A chiller's water tank stands on a shelf between two of these rails, one on each side of the frame, so 800 are needed a year. Each is welded to the outer sides of two posts, whose legs are 2.5 mm thick and 50 mm wide and stand 856.5 mm apart over their outer edges; a side cover lies 2.5 mm outside the posts, and small pipe brackets are welded underneath. Measured from mid-length and the rail's outer face, the shelf is held by M6 bolts 15.3 mm in, at 0 and 350 mm rearward, and at worst presses with 820 N, shared between points 28 and 338 mm rearward.

The rail has to fit the 2.5 mm between post and cover, so it is 2.5 mm S235 sheet, laser-cut, with one bend that turns its foot inward as a ledge for the shelf.

The web is 90 mm high. Between the posts the load bends it with 211 N × 407 mm = 86 N·m, and on the web alone, at 3,375 mm³, that is 25 MPa. A 45 mm web would hold too, but would sag eight times as much under the tank.

The ledge reaches 25 mm in from the outer face, enough for pressed-in M6 nuts clear of the bend. The load sits about 14 mm off the web and twists the rail, so the ledge runs on past the bend at each end, laps 12 mm inside the post's leg and is welded there too.

The holes are symmetrical about mid-length, so one part fits left and right. Two more, 190 mm either side of the middle, are cut as well.

The model, in build123d:

```python
"""Tank rail. Its ledge runs on inside each post, and is welded to it there."""

from build123d import *

X, Y, Z = Vector(1, 0, 0), Vector(0, 1, 0), Vector(0, 0, 1)
CUT = Mode.SUBTRACT
CLINCH_HOLE = 8.7
WIDTH = 380
DEPTH = 870
SKIN = 1.2
GAP = 0.3
SHEET = 2.5
BASE_X = WIDTH / 2 - 2 * SKIN - GAP
BASE_YS = (6, DEPTH)
FRAME_PLAY = 2.5  # gap between the rear posts and the rear wall of the chiller's base
POST_YS = (BASE_YS[0] + SHEET, BASE_YS[1] - SHEET - FRAME_PLAY)
MID_Y = sum(POST_YS) / 2
POST_SIDE = 50
RAIL_H = 45
TANK_RAIL_H = 90
LEDGE = 25
LEDGE_L = 750
LEDGE_X, LEDGE_HOLES, LEDGE_LAP = 172, (-350, -190, 0, 190, 350), 12


def at(point, axis=Z, across=None):
    """A place whose z lies along axis."""
    return Location(Plane(point, x_dir=across or (Y if abs(axis.X) > 0.9 else X), z_dir=axis))


def block(xs, ys, zs, mode=Mode.ADD):
    with Locations((min(xs), min(ys), min(zs))):
        Box(*(max(v) - min(v) for v in (xs, ys, zs)), align=Align.MIN, mode=mode)


def rod(d, zs, *places, mode=Mode.ADD):
    with Locations(*(place * Pos(0, 0, sum(zs) / 2) for place in places or [Pos()])):
        Cylinder(d / 2, max(zs) - min(zs), mode=mode)


def bore(d, zs, *places):
    rod(d, zs, *places, mode=CUT)


def both(half):
    return -half, half


def flange(side, face, span, high, t, wall=None):
    """A flange folded up, with an inside radius of t, from sheet that lies on z = 0. face: its outer face; wall: its span above the bend."""
    way, across_x = (1 if side[0] == "+" else -1), side[1] == "x"
    plane, sign = (Plane.XZ, -1) if across_x else (Plane.YZ, 1)
    with BuildSketch(plane.offset(sign * span[0])) as bend:
        with Locations((face - way * 2 * t, 2 * t)):
            Circle(2 * t)
            Circle(t, mode=CUT)
        with Locations((face - way * t, t)):
            Rectangle(2 * t, 2 * t, mode=Mode.INTERSECT)
    extrude(bend.sketch, sign * (span[1] - span[0]))
    sizes = (face, face - way * t), wall or span
    block(*(sizes if across_x else sizes[::-1]), (2 * t, high))


def rail_blank(high=RAIL_H):
    block(both(POST_YS[1] - MID_Y), (2 * SHEET, high), (0, SHEET))
    flange("-y", 0, both(LEDGE_L / 2), LEDGE, SHEET)


def ledge_holes():
    bore(CLINCH_HOLE, (0, SHEET), *(at((y, 0, BASE_X - LEDGE_X), Y) for y in LEDGE_HOLES))


with BuildPart() as rail:
    rail_blank(TANK_RAIL_H)
    block(both(POST_YS[1] - MID_Y - POST_SIDE + LEDGE_LAP), (0, SHEET), (2 * SHEET + GAP, LEDGE))
    ledge_holes()

result = rail.part
```
